- Carries rolling cable loops beside the upper slide of an XY table in a die bonder. Each machine has two tables of opposite hand: 24 a year.
- Datum: middle of the saddle plate's top; x along the slide, y toward the loops, z up.
- Saddle: 580 mm long, edge at y 110, M3 threads at x 0 and ±270, y 105. Guide blocks pass above it, 4.3 mm up and out to y 102.
- Cables: eleven side by side, 44 mm wide. Clamps measure 55 x 12 mm, with M3 screws 48 mm apart.
- Upper loop, running along x: clamp at y 136, x 63 on one table and -63 on the other.
- Lower loop, running along y: clamp seat at z 41, y 183, x 266 or -236.
- Two 4 mm leads, from the lower slide's motor and encoder, come up from below and run on through the upper loop's clamp. They rise at y 132 and 136, x -30 and -45 on one table, 30 and 45 on the other.
- An earth lead needs bare metal.
- Load: about 5 N per loop, at 2 m/s².
- Cleanroom, close to open wafers.

Cables roll on this part at every stroke, close to open wafers. I leave it as bare stainless steel: there is no coating to rub off, and the earth lead gets its contact.

One 3 mm sheet, 590 mm long, is laser cut and folded into a floor, a wall and a shelf. The floor lies 10 mm onto the saddle and passes 1.3 mm under the guide blocks, so it could not be much thicker. Its flat part ends at y 164, just beyond the 55 mm clamp. The wall lifts the shelf to z 41 for the lower loop.

Both tables use the same part, turned half round, so it has clamp threads for either hand. M3 gets six turns in 3 mm, and no nuts are needed under the cables. The two clamp threads at y 160 end 2.5 mm short of the bend, where folding would pull them out of round; 6 mm is usual. They are drilled and tapped after folding, from below. An M4 thread takes the earth lead. The floor also has two slots of 44 x 13 mm, one for each hand, which let the lower slide's leads up.

As cut by the laser, the edges of the slots and the shelf's outer edge are sharp, and moving cables would shed particles on them. I have these edges rounded to 0.5 mm, above and below, while the sheet is still flat.

The part in build123d (millimetres):

```python
"""Saddle trough. Its floor carries the upper loop, its shelf the moving end of the lower one."""

import itertools
from build123d import *

UP = (0, 0, 1)
DOWN = (0, 0, -1)
REAR = (1, 0, 0)
LEFT = (0, 1, 0)
CLEAR = {2: 2.4, 2.5: 2.9, 3: 3.4, 4: 4.5, 5: 5.5, 6: 6.6, 8: 9, 16: 20}
COUNTERBORE = {3: 6.5, 4: 8, 5: 10, 6: 11, 8: 15}


def pm(half, middle=0):
    return (middle - half, middle + half)


def grid(*values):
    """Every combination of the given x, y and z."""
    return list(itertools.product(*(v if isinstance(v, (tuple, list)) else (v,) for v in values)))


def row(count, pitch, middle=0):
    return [middle + (k - (count - 1) / 2) * pitch for k in range(count)]


def moved(place, points):
    return [tuple((place * Pos(*p)).position) for p in points]


SHEET = 2
PLATE_T, GUIDE_H, CARRIAGE = 20, 28, 220
STOREY = GUIDE_H + PLATE_T
STAGE_L = 580
CROSSED = Rot(0, 0, 90)
LOOP_CABLE = 4
TROUGH_T = 3
LOOP_H = 105
LOOP_LANES = row(11, LOOP_CABLE)
CABLE_CLAMP_SCREWS = grid(0, pm(24), 0)
LOWER_LOOP_X, LOWER_LOOP_Y, LOWER_LOOP_Z = {-1: 236, 1: 266}, 183, 1 + TROUGH_T - PLATE_T
UPPER_LOOP = (63, 136)
TROUGH_SCREWS = grid(row(3, 270), 105, 0)
SADDLE_EARTH = (LOWER_LOOP_X[1] - LOOP_LANES[0], UPPER_LOOP[1], TROUGH_T)
CUT = Mode.SUBTRACT


def span(size):
    return tuple(sorted(size)) if isinstance(size, tuple) else pm(size / 2)


def sketch_plane(along, at):
    return {"x": (Plane.YZ.offset(at), REAR), "y": (Plane.XZ.offset(-at), LEFT), "z": (Plane.XY.offset(at), UP)}[along]


def draw(sketch, corners):
    """Sketches an outline; a corner's third number is its radius."""
    Polygon(*[c[:2] for c in corners], align=None)
    for c in corners:
        if len(c) > 2 and c[2] > 0:
            fillet(sketch.vertices().sort_by_distance((c[0], c[1], 0))[0], c[2])


def prism(corners, size, along="z", mode=Mode.ADD):
    """Extrudes an outline."""
    start, end = span(size)
    plane, way = sketch_plane(along, start)
    with BuildSketch(plane) as outline:
        draw(outline, corners)
    extrude(outline.sketch, end - start, dir=way, mode=mode)


def folded(line, size, along, t=SHEET, bend=1):
    """Sheet bent at a radius of bend thicknesses; the metal lies left of the line."""
    inner, outer = bend * t, (bend + 1) * t
    points = [Vector(*p) for p in line]
    ways = [(b - a).normalized() for a, b in zip(points, points[1:])]
    near, far = [], []
    for p, a, b in zip(points, ways[:1] + ways, ways + ways[-1:]):
        turn = a.cross(b).Z
        q = p + Vector(-a.Y - b.Y, a.X + b.X) * (t / (1 + a.dot(b)))
        radii = (0, 0) if abs(turn) < 1e-6 else (outer, inner) if turn > 0 else (inner, outer)
        near.append((p.X, p.Y, radii[0]))
        far.append((q.X, q.Y, radii[1]))
    prism(near + far[::-1], size, along)


def bosses(d, points, length, way=UP, mode=Mode.ADD):
    with Locations(*[Plane(p, z_dir=way).location for p in points]):
        Cylinder(d / 2, length, align=(Align.CENTER, Align.CENTER, Align.MIN), mode=mode)


def holes(d, points, depth, way=DOWN):
    bosses(d, points, depth, way, CUT)


def screw_holes(m, points, depth, way=DOWN, sink=0):
    """Clearance holes for screws of size m, counterbored by sink."""
    holes(CLEAR[m], points, depth, way)
    if sink:
        holes(COUNTERBORE[m], points, sink, way)


def windows(size, points, through, along="z", r=0, mode=CUT):
    """A pattern of equal rectangles."""
    start, end = span(through)
    plane, way = sketch_plane(along, start)
    with BuildSketch(plane) as outline:
        RectangleRounded(*size, r) if r else Rectangle(*size)
    one = extrude(outline.sketch, end - start, dir=way, mode=Mode.PRIVATE)
    with Locations(*[plane.x_dir * u + plane.y_dir * v for u, v in points]):
        add(one, mode=mode)


wall, shelf = LOWER_LOOP_Y - 13, LOWER_LOOP_Z + LOOP_H - STOREY
with BuildPart() as part:
    folded([(CARRIAGE / 2 - 10, 0), (wall, 0), (wall, shelf - TROUGH_T), (wall + 22, shelf - TROUGH_T)], STAGE_L + 10, "x", TROUGH_T)
    screw_holes(3, TROUGH_SCREWS, TROUGH_T, UP)
    for inward in pm(1):
        holes(3, moved(Pos(inward * UPPER_LOOP[0], UPPER_LOOP[1]), CABLE_CLAMP_SCREWS), TROUGH_T, UP)
        holes(3, moved(Pos(inward * LOWER_LOOP_X[inward], LOWER_LOOP_Y, shelf) * CROSSED, CABLE_CLAMP_SCREWS), TROUGH_T)
    windows((44, 13), grid(pm(30), UPPER_LOOP[1]), (0, TROUGH_T), r=3)
    holes(4, [SADDLE_EARTH], TROUGH_T)
    # Cables roll or bear on the slots' rims and the shelf's outer edge, so these are rounded.
    rims = part.faces().filter_by(Plane.XY).edges()
    slot_rims = rims.filter_by_position(Axis.X, *pm(55)).filter_by_position(Axis.Y, *pm(8, UPPER_LOOP[1]))
    fillet(slot_rims + rims.group_by(Axis.Y)[-1], 0.5)

result = part.part
```
